Between a toy drone's rotor shaft and its propeller sits a small coupling, which must pass on 6.2 mN m and let the user change the propeller with one screw. Measured along the shaft from the arm's seam, the knurled shaft end is 1.44 mm across from 10.6 to 15.6, a nylon washer of 3.4 mm outside diameter faces the coupling at 10.6, and a fixed collar surrounds it up to 14.5 with a bore of 4.75 mm at its mouth. The propeller's hexagon socket has its mouth at 16.3, is 5.75 mm deep and 3.6 mm across flats at its bottom, 3.72 mm at the mouth, and ends at a 1.5 mm web that a 1.4 x 5 mm tapping screw passes through. In some places 0.52 N of thrust presses the coupling on the washer; 400,000 a year.

The coupling rubs on a washer, grips a knurl and holds a thread that is opened again and again. Acetal does all three, and moulds to close sizes.

The lower part is a round sleeve, 4.1 to 4.2 mm across, which clears the collar by about 0.3 mm a side. Its 1.34 mm bore is 0.1 mm under the shaft's knurl. Above a shoulder stands a hexagon, 3.6 mm across flats, that narrows by 0.7° a side, so the propeller slips on easily. Its end meets the propeller's web at 22.05, and the screw clamps there, not on the shoulder.

A 1.1 mm pilot 4.8 mm deep gives the screw 3.5 mm of thread and leaves 1.65 mm of solid plastic above the shaft. The hexagon carries the torque, so the screw only retains. The mould parts at the shoulder, with a pin from each end.

The model, in CadQuery:

```python
"""Propeller driver. The white sleeve on the shaft: its hexagon keys the propeller, whose screw goes into its end."""

import math
import cadquery as cq

SLEEVE_DRAFT, HEX_DRAFT = 0.6, 0.7  # degrees; both bores are straight
SMALL_PILOT = 1.1
HUB_H = 13
HUB_BASE = 16.3
HUB_WEB, HEX = 1.5, 3.6
SHAFT_TIP = 1.44
SHAFT_END = 15.6
GRIP = 0.1
DRIVER_D, DRIVER_Z = 4.2, 10.6

top = HUB_BASE + (HUB_H - HUB_WEB) / 2
shoulder = HUB_BASE - 0.1
end_r = DRIVER_D / 2 - (shoulder - DRIVER_Z) * math.tan(math.radians(SLEEVE_DRAFT))
bore = SHAFT_TIP - GRIP

sleeve = (
    cq.Workplane("XZ")
    .polyline([(0, DRIVER_Z), (end_r, DRIVER_Z), (DRIVER_D / 2, shoulder), (0, shoulder)])
    .close()
    .revolve(360, (0, 0), (0, 1))
)

driver = (
    cq.Workplane("XY", origin=(0, 0, shoulder))
    .polygon(6, 2 * HEX / math.sqrt(3))
    .extrude(top - shoulder, taper=HEX_DRAFT)
    .faces(">Z")
    .edges()
    .chamfer(0.3)
    .union(sleeve)
)

# cored holes, each with a lead-in at its mouth
driver = driver.faces("<Z").workplane().cskHole(bore, bore + 0.4, 80, depth=SHAFT_END - DRIVER_Z)
driver = driver.faces(">Z").workplane().cskHole(SMALL_PILOT, SMALL_PILOT + 0.4, 80, depth=4.8)

result = driver
```
